A shaft turns the disc of a DN80 water butterfly valve and carries the pressure on it. Heights are in mm from the pipe's axis.

- Disc: hub from -34.5 to 34.5. Below 0 it has a 14 mm square hole with 2.2 mm corner radii, one diagonal in the disc's plane; above 0, an 18 mm round bore.
- Bushes: 14 bore from -62.5 to -47.5; 18 bore from 50 to 70 and in the seal pack from 123 to 149.5, which holds two O-rings. The housing's bore is blind at -66.5.
- The shaft goes in from the top, through the disc.
- Retention: a fixed washer, 19 bore, underside at 150.8, must stop it rising under 407 N.
- Top: ISO 5211 F05, 14 mm square standing 13 above a face at 158, diagonals as in the disc.
- Loads: 67 Nm; 7.6 kN on the disc, from 16 bar.
- The disc's direction must show from above.
- Wet; 10,000 a year.

Everything enters from above, so the stem steps down towards its foot: 17.92 mm at the top, 13.92 mm at the foot, which slips through the disc's 14 mm square. Both run with 0.08 mm of play in their bushes. Stainless 420 resists the water and can be turned from 18 mm bar, milled and ground.

The drive square runs from -34 to 0, with its corners turned to 16.8 mm to clear the radii in the disc. Taking only the circle inside a 13.95 mm square, 67 Nm gives at most 126 MPa of shear. The lower bush takes about 4.0 kN, 20.5 mm from the hub, so the foot bends at 310 MPa. That is too near the yield of annealed 420, about 345 MPa: the bar must be bought quenched and tempered, with a proof stress of at least 500 MPa, which leaves a factor of 1.6.

A groove of 17 mm diameter, 1.3 mm wide, takes a standard 18 mm circlip under the washer. Tapers at the foot and above the drive square lead the stem through seals and bushes. A 1 mm slot across the head lies in line with the disc.

The model, in FreeCAD:

```python
"""Stem."""

import FreeCAD as App
import Part
from FreeCAD import Vector

TOP_Z = 158
STEM_D, FOOT_D, STEM_PLAY, STEM_END = 18, 14, 0.08, -65
HEAD_AF, HEAD_H, FLAT_PLAY = 14, 13, 0.05  # ISO 5211 F05 square
DRIVE_Z = (-34, 0)
DRIVE_D = 16.8
PACK_Z = (123, 149.5)
KEEP_W = 1.3
KEEP_GROOVES = [(17, PACK_Z[1] + 0.1), (27.2, PACK_Z[1] + 2.4)]  # diameter, lower flank: the stem's for DIN 471 18, then the housing's for DIN 472 26, which is not cut here
GROOVE_W = 1
GROOVE_T = 0.5


def cylinder(d, z0, z1):
    return Part.makeCylinder(d / 2, z1 - z0, Vector(0, 0, z0))


def diamond(flats, z0, z1):
    box = Part.makeBox(flats, flats, z1 - z0, Vector(-flats / 2, -flats / 2, z0))
    return box.rotated(Vector(0, 0, 0), Vector(0, 0, 1), 45)


def turned(profile):
    """Revolves (r, z) corners about z."""
    points = [Vector(x, 0, z) for x, z in profile]
    face = Part.Face(Part.makePolygon(points + points[:1]))
    return face.revolve(Vector(0, 0, 0), Vector(0, 0, 1), 360)


r, foot, drive, top = (STEM_D - STEM_PLAY) / 2, (FOOT_D - STEM_PLAY) / 2, DRIVE_D / 2, TOP_Z + HEAD_H
stem = turned([(0, STEM_END), (foot - 1, STEM_END), (foot, STEM_END + 2), (foot, DRIVE_Z[0]), (drive, DRIVE_Z[0] + 2), (drive, DRIVE_Z[1]),
               (r, DRIVE_Z[1] + 3), (r, top - 1), (r - 1, top), (0, top)])
root, flank = KEEP_GROOVES[0]
stem = stem.cut(cylinder(4 * STEM_D / 2, flank, flank + KEEP_W).cut(cylinder(root, flank, flank + KEEP_W)))
stem = stem.cut(Part.makeBox(GROOVE_W, 2 * STEM_D, GROOVE_T, Vector(-GROOVE_W / 2, -STEM_D, top - GROOVE_T)))  # groove in line with the disc
for flats, z0, z1 in ((FOOT_D, *DRIVE_Z), (HEAD_AF, TOP_Z, top)):
    stem = stem.cut(cylinder(2 * STEM_D, z0, z1).cut(diamond(flats - FLAT_PLAY, z0, z1)))

result = stem.removeSplitter()
Part.show(result)
```
